- Joins one spray nozzle to the side of a distribution pipe on a greenhouse sprayer.
- Pipe: stainless, 12 mm outside, 1.5 mm wall, with a 4 mm hole at each nozzle. The nozzle's stem stands square on it, and its head leans 40 degrees rearward into the air stream.
- Nozzle: male M10 x 1, 6 mm long, sealed in its thread. Its tip is about 53 mm from the pipe.
- Pressure: 20 bar of crop spray.
- Knocks: leaves and hands may push the tip with 50 N.
- Neighbouring nozzles stand as close as 40 mm along the pipe. Beside one boss on each pipe, 4 mm along and a quarter turn round to the rear, an 8 mm stub is welded on too.
- Position matters: the 4 mm passages must line up, and all nozzles in a row must point alike.
- 720 a year, so seconds count in making and fitting it.

At 720 a year this is the commonest made part on the machine, and a lathe with a driven cutter can turn and cope it from 304 bar in one form. The pipe is stainless too, so the two are welded.

The head is 14 mm across and 9.5 mm high, and its top stands 12 mm off the pipe. It holds 7 mm of M10 x 1 thread, 1 mm more than the nozzle's stem, in a 2 mm wall. Below, it tapers to a 10 mm foot that is coped to the pipe's 12 mm curve and reaches 2.4 mm down its sides. The saddle seats itself square across the pipe and leaves a narrow, even seam. Beside the stub under 1 mm is left between the two feet, so there both are tacked first and their seams run together.

A 4 mm bore continues the pipe's hole. For welding, a pin through both bores lines them up and holds the boss upright.

A push of 50 N at 53 mm gives 2.7 Nm. The foot, 10 mm with a 4 mm bore, has 96 mm³: 28 MPa. The pressure adds little.

The part in build123d (millimetres):

```python
"""Nozzle boss."""

from functools import cache
from build123d import *

X = Vector(1, 0, 0)
CUT = Mode.SUBTRACT
ARCH_D = 12
BOSS_D = 14
BOSS_H = 12
BOSS_BORE, SADDLE_D, SADDLE_DEPTH = 4, 10, {12: 2.4, 16: 1.6}  # a boss's foot is coped this deep to a pipe of that diameter


def outline(corners):
    """A sketch through corners (x, y), or (x, y, radius) where one is rounded."""
    with BuildSketch() as sketch:
        Polygon(*[c[:2] for c in corners], align=None)
        for x, y, radius in (c for c in corners if len(c) > 2 and c[2]):
            fillet(sketch.vertices().sort_by_distance((x, y, 0))[0], radius)
    return sketch.sketch


def holes(d, way, points, reach=9):
    """Holes along way, reach to either side of each point."""
    add([Solid.make_cylinder(d / 2, 2 * reach, Plane(Vector(p) - way * reach, z_dir=way)) for p in points], mode=CUT)


def turned(profile, place=Location(), mode=Mode.ADD):
    """Revolves corners (diameter, z) or (diameter, z, radius) about the z axis of place."""
    section = place * (Plane.XZ * outline([(c[0] / 2, *c[1:]) for c in profile]))
    revolve(section, Axis(place.position, Plane(place).z_dir), mode=mode)


BOSS_TAP = (10, 1, 7)


def boss_body(outside):
    d, pitch, depth = BOSS_TAP
    turned([(BOSS_BORE, outside[0][1]), *outside, (d, BOSS_H), (d, BOSS_H - depth), (d - pitch, BOSS_H - depth), (d - pitch, 2.5), (BOSS_BORE, 2.5)])


def saddle_outside(pipe):
    return [(SADDLE_D, -SADDLE_DEPTH[pipe]), (SADDLE_D, 0.5), (BOSS_D, 2.5), (BOSS_D, BOSS_H)]


@cache
def make_saddle_boss(pipe):
    """For the side of a pipe, which runs along x; a pin through both bores holds it square while it is welded."""
    with BuildPart() as boss:
        boss_body(saddle_outside(pipe))
        holes(pipe, X, [(0, 0, -pipe / 2)])
    return boss.part


result = make_saddle_boss(ARCH_D)
```
